Front housing for the screen and main board of a hand-held-size robot. Datum: centre of the head's back plane; x right, y up, z toward the screen.

- Touch glass: 39.4 × 35.8 × 0.9 mm on 0.2 mm tape, front at z 20; its tail leaves the right edge at y −9.5. Display behind it: 33.7 × 31.5 × 2 mm, centred at (0.8, 0.2).
- Back cover: 44 × 40.4 mm, joint at z 3, with a lip 41.7 × 38.1 mm. Its 1.7 mm screws come at (±17.2, ±16.3) and meet the shell at z 4.2.
- Main board: front face at z 10.8; 1.4 mm screws at (−17.3, ±10) and (17.3, 4.6).
- Top: USB-C socket at x 8.5, z 12.4, mouth at y 20.6; keys 5.4 × 3.2 mm at x −10.5 and −2.5, z 12.2.
- Right: microSD at y −4, z 9.3; reset switch at y 10, z 11.6.
- Left: speaker 15 × 6 × 2.5 mm at z 14.
- Bottom: the flex from the main board to the robot's base, 4.2 mm wide, passes the wall at x 8.2, z 5.6.
- Survives 0.75 m falls. Volume: 3,000 yearly.

PC-ABS suits a thin case that may be dropped, and moulding forms its many openings without later work. The sides are barrelled, 45.6 × 42 mm at the widest line, where the tool parts. The wall grows from 1.1 mm at the rear edge to almost 1.9 mm there.

A 1.2 mm thick ledge carries the glass tape, with a notch for the touch panel's tail. The display drops through the opening inside it. Screw bosses hang from this ledge and join the side walls, so they are not free-standing columns.

The USB mouth lies about 0.3 mm under the surface at its centre, letting a plug seat before its grip touches. The card slot narrows from 14 × 1.8 to 11.4 × 1.2 mm and guides the card into its socket; a scoop gives a fingertip access. Fourteen 0.9 mm holes pass the speaker's sound. Slides form the side openings.

The model, in FreeCAD:

```python
"""Head shell."""

import math
import FreeCAD as App
import Part
from FreeCAD import Vector

DRAFT = 0.7
PLAY = 0.1
LEAD_IN = 0.3
RIB = 1.2
HEAD_OFFSET = 1
CORE_W, CORE_H, HEAD_D = 28, 24.4, 20
BACK_H = 3
REAR_R, BELLY_R, BELLY_Z, FRONT_R, FRONT_EDGE, GLASS_R = 8.1, 8.8, 9.5, 6.9, 0.5, 5.7
ROOM_R = 7
CASE_SCREW_X = 17.2
CASE_SCREW_Y = 16.3
CASE_SCREWS = [(sx * CASE_SCREW_X, sy * CASE_SCREW_Y) for sx in (-1, 1) for sy in (-1, 1)]
GLASS_T, TAPE_T = 0.9, 0.2
LEDGE_Z = HEAD_D - GLASS_T - TAPE_T
IMAGE_AT = (-0.4, 0.2)
DISPLAY_W, DISPLAY_H, DISPLAY_T, DISPLAY_X = 33.7, 31.5, 2, 0.8  # 1.54 inch module
DISPLAY_Z = LEDGE_Z - DISPLAY_T
POCKET_Z = DISPLAY_Z - 0.3
GLASS_X = CORE_W / 2 + GLASS_R
TOUCH_Y = -9.5
TOUCH_NOTCH = (DISPLAY_X + DISPLAY_W / 2, GLASS_X, TOUCH_Y - 2.2, TOUCH_Y + 2.2)  # the touch panel's tail passes tape and ledge at the glass's edge
SPEAKER_L, SPEAKER_W, SPEAKER_T, SPEAKER_Z = 15, 6, 2.5, 14
GRILLE_PITCH, GRILLE_ROWS, GRILLE_D = 1.6, (13.6, 15.8), 0.9
VISION_Z = 4.2
STACK = 5
HEAD_BOARD_T = 0.8
MAIN_Z = VISION_Z + HEAD_BOARD_T + STACK
MAIN_TOP = MAIN_Z + HEAD_BOARD_T
MAIN_SCREWS = [(-17.3, -10), (-17.3, 10), (17.3, 4.6)]
BOSS_D, CASE_SCREW, BOARD_SCREW = 3.3, 1.7, 1.4
USB_X = 8.5
USB_W = 8.94
USB_H = 3.2
CARD_Y, CARD_MOUTH, CARD_GUIDE, CARD_SOCKET_H, RESET_Y = -4, (14, 1.8), (11.4, 1.2), 1.45, 10  # microSD, 11 wide and 1 thick
CARD_Z = MAIN_Z - CARD_SOCKET_H / 2
KEY_XS, KEY_Z, KEY_L, KEY_W = (-10.5, -2.5), 12.2, 5.4, 3.2
SIDE_SLOT, SCOOP_R, SCOOP_DEPTH = 20.5, 14, 1
BASE_FLEX_X = 9.2
HEAD_FLEX_SOCKET = (BASE_FLEX_X - HEAD_OFFSET, -13.3, 0)
SLOPE = math.tan(math.radians(DRAFT))
ORIGIN, UP = Vector(0, 0, 0), Vector(0, 0, 1)


def block(x0, x1, y0, y1, z0, z1):
    return Part.makeBox(abs(x1 - x0), abs(y1 - y0), abs(z1 - z0), Vector(min(x0, x1), min(y0, y1), min(z0, z1)))


def rod(d, start, way, length):
    return Part.makeCylinder(d / 2, length, Vector(*start), Vector(*way))


def outline(w, d, r, z, at):
    """A rectangle around a point, with round corners if r is not 0."""
    x, y = at
    signs = ((1, 1), (-1, 1), (-1, -1), (1, -1))
    corners = [Vector(x + sx * (w / 2 - r), y + sy * (d / 2 - r), z) for sx, sy in signs]
    if not r:
        return Part.makePolygon(corners + corners[:1])
    arcs = [Part.makeCircle(r, corner, UP, 90 * k, 90 * k + 90) for k, corner in enumerate(corners)]
    edges = []
    for arc, following in zip(arcs, arcs[1:] + arcs[:1]):
        edges += [arc, Part.makeLine(arc.Vertexes[-1].Point, following.Vertexes[0].Point)]
    return Part.Wire(edges)


def drafted(w, d, r, z0, z1, at=(0, 0), draft=DRAFT):
    """A rounded block that has its size at z0 and narrows toward z1."""
    inset = abs(z1 - z0) * math.tan(math.radians(draft))
    end = outline(w - 2 * inset, d - 2 * inset, r - inset if r else 0, z1, at)
    return Part.makeLoft([outline(w, d, r, z0, at), end], True, True)


def post(d, z0, z1, at):
    """A round boss or cored hole that has its diameter at z1 and grows by the draft toward z0."""
    return Part.makeCone(d / 2 + abs(z1 - z0) * SLOPE, d / 2, abs(z1 - z0), Vector(*at, z0), Vector(0, 0, math.copysign(1, z1 - z0)))


def pilot(screw, at, mouth, floor):
    """A drafted hole for a thread-forming screw."""
    d, depth = 0.77 * screw, abs(floor - mouth)
    lead_in = Part.makeCone(d / 2 + LEAD_IN, d / 2, LEAD_IN, Vector(*at, mouth), Vector(0, 0, floor - mouth))
    return post(d - depth * SLOPE, mouth, floor, at).fuse(lead_in)


def head_outline(r, z0, z1):
    return drafted(CORE_W + 2 * r, CORE_H + 2 * r, r, z0, z1, draft=0)


def slot_outline(length, width, x, y, z):
    r, a = width / 2, (length - width) / 2
    return Part.Wire([
        Part.makeLine(Vector(x - a, y, z - r), Vector(x + a, y, z - r)),
        Part.Arc(Vector(x + a, y, z - r), Vector(x + a + r, y, z), Vector(x + a, y, z + r)).toShape(),
        Part.makeLine(Vector(x + a, y, z + r), Vector(x - a, y, z + r)),
        Part.Arc(Vector(x - a, y, z + r), Vector(x - a - r, y, z), Vector(x - a, y, z - r)).toShape(),
    ])


def top_slot(length, width, x, z):
    """An opening with a flared mouth."""
    inner, flare = CORE_H / 2 + ROOM_R - 0.4, CORE_H / 2 + BELLY_R - 0.7
    length, width = length + 0.4, width + 0.4
    growth = 2 * 0.8 * math.tan(math.radians(35))
    return Part.makeLoft([
        slot_outline(length, width, x, inner, z),
        slot_outline(length, width, x, flare, z),
        slot_outline(length + growth, width + growth, x, flare + 0.8, z),
    ], True, True)


def top_openings():
    return [top_slot(USB_W, USB_H, USB_X, MAIN_TOP + USB_H / 2), *(top_slot(KEY_L, KEY_W, x, KEY_Z) for x in KEY_XS)]


def right_openings():
    """The card's slot, which narrows to a guide in line with its socket, and the pin hole of the reset switch."""
    inner, face = CORE_W / 2 + ROOM_R - 0.4, CORE_W / 2 + BELLY_R
    sections = []
    for x, (w, h) in ((inner, CARD_GUIDE), (face - 0.9, CARD_GUIDE), (face, CARD_MOUTH), (face + 1, CARD_MOUTH)):
        corners = [Vector(x, CARD_Y + sy * w / 2, CARD_Z + sz * h / 2) for sy, sz in ((-1, -1), (1, -1), (1, 1), (-1, 1))]
        sections.append(Part.makePolygon(corners + corners[:1]))
    slot = Part.makeLoft(sections, True, True)
    return [slot, rod(1.2, (inner, RESET_Y, MAIN_TOP + 0.8), (1, 0, 0), face + 1 - inner)]


def grille():
    return [rod(GRILLE_D, (-CORE_W / 2 - ROOM_R + 0.4, GRILLE_PITCH * (k - 3), z), (-1, 0, 0), 3) for k in range(7) for z in GRILLE_ROWS]


def display_pocket():
    return drafted(DISPLAY_W + 0.4, DISPLAY_H + 0.4, 1.2, HEAD_D, POCKET_Z, (DISPLAY_X, IMAGE_AT[1]), 0)


def wall_profile():
    """The wall's section on the right side, at y = 0."""
    x = CORE_W / 2
    rear, belly_point = Vector(x + REAR_R, 0, BACK_H), Vector(x + BELLY_R, 0, BELLY_Z)
    belly = Part.Circle(rear, belly_point, Vector(x + FRONT_R, 0, HEAD_D))
    # the round front edge touches the belly's arc and the front plane
    centre, radius = belly.Center, belly.Radius
    edge_z = HEAD_D - FRONT_EDGE
    edge_x = centre.x + math.sqrt((radius - FRONT_EDGE) ** 2 - (edge_z - centre.z) ** 2)
    edge_centre = Vector(edge_x, 0, edge_z)
    outward = (edge_centre - centre).normalize()
    edge_start = edge_centre + outward * FRONT_EDGE
    edge_middle = edge_centre + (outward + UP).normalize() * FRONT_EDGE
    edge_end = Vector(edge_x, 0, HEAD_D)
    inside = [(x + GLASS_R + PLAY, HEAD_D), (x + GLASS_R + PLAY, LEDGE_Z), (x + 1.5, LEDGE_Z), (x + 1.5, shelf), (x + ROOM_R - 0.7, shelf),
              (x + ROOM_R - 0.13, SPEAKER_Z + SPEAKER_W / 2), (x + ROOM_R, BACK_H)]
    points = [edge_end, *(Vector(px, 0, pz) for px, pz in inside), rear]
    return Part.Face(Part.Wire([
        Part.Arc(rear, belly_point, edge_start).toShape(),
        Part.Arc(edge_start, edge_middle, edge_end).toShape(),
        *(Part.makeLine(a, b) for a, b in zip(points, points[1:])),
    ]))


shelf, wall_x, wall_y = LEDGE_Z - 1.2, CORE_W / 2 + ROOM_R, CORE_H / 2 + ROOM_R

# bosses and the speaker's cradle
ribs = []
for x, y in CASE_SCREWS:
    to_corner = math.degrees(math.atan2(y - math.copysign(CORE_H / 2, y), x - math.copysign(CORE_W / 2, x)))
    boss = drafted(BOSS_D + 4.2, BOSS_D + 0.2, 1.6, shelf + 0.3, VISION_Z, (2, 0))
    ribs.append(boss.rotated(ORIGIN, UP, to_corner).translated(Vector(x, y, 0)))
for x, y in MAIN_SCREWS:
    ribs.append(post(BOSS_D - 0.2, shelf + 0.3, MAIN_TOP, (x, y)))
    ribs.append(drafted(4, RIB, 0, shelf + 0.3, MAIN_TOP, (x + math.copysign(2.5, x), y)))
for side in (-1, 1):
    ribs.append(drafted(1.1, 3, 0, shelf + 0.3, MAIN_TOP + 2, (-wall_x + SPEAKER_T + 0.8, side * (SPEAKER_L / 2 + 0.3))))
ribs = ribs[0].multiFuse(ribs[1:]).common(head_outline(ROOM_R + 0.3, BACK_H, shelf + 0.2))

# the wall: right side, corner, top side and corner, then the same turned half round
profile = wall_profile()
right_corner, left_corner = Vector(CORE_W / 2, CORE_H / 2, 0), Vector(-CORE_W / 2, CORE_H / 2, 0)
right_end = profile.translated(Vector(0, CORE_H / 2, 0))
top_start = right_end.rotated(right_corner, UP, 90)
top_end = top_start.translated(Vector(-CORE_W, 0, 0))
half = [
    right_end.extrude(Vector(0, -CORE_H, 0)),
    right_end.revolve(right_corner, UP, 90),
    top_start.extrude(Vector(-CORE_W, 0, 0)),
    top_end.revolve(left_corner, UP, 90),
]
walls = half + [piece.rotated(ORIGIN, UP, 180) for piece in half]
part = walls[0].multiFuse(walls[1:]).removeSplitter()

part = part.fuse(ribs).removeSplitter()
part = part.cut([display_pocket(), block(*TOUCH_NOTCH, shelf, LEDGE_Z)])
part = part.cut([pilot(CASE_SCREW, at, VISION_Z, VISION_Z + 9) for at in CASE_SCREWS])
part = part.cut([pilot(BOARD_SCREW, at, MAIN_TOP, MAIN_TOP + 4.5) for at in MAIN_SCREWS])
part = part.cut([*top_openings(), *right_openings(), *grille()])
# the finger scoop, ahead of the card slot
scoop_at = Vector(CORE_W / 2 + BELLY_R + SCOOP_R - SCOOP_DEPTH, CARD_Y, CARD_Z)
part = part.cut(Part.makeSphere(SCOOP_R, scoop_at, UP, 0, 90, 360))
for side, depth in ((1, 3.2), (-1, 1.8)):  # the long slots in the rear edge
    part = part.cut(block(side * (wall_x - 0.5), side * (wall_x + 3), -SIDE_SLOT / 2, SIDE_SLOT / 2, BACK_H, BACK_H + depth))
part = part.cut(drafted(5, 3.5, 0, BACK_H, BACK_H + 3.2, (HEAD_FLEX_SOCKET[0], -wall_y - 1)))  # way out for the base flex

result = part.removeSplitter()
Part.show(result)
```
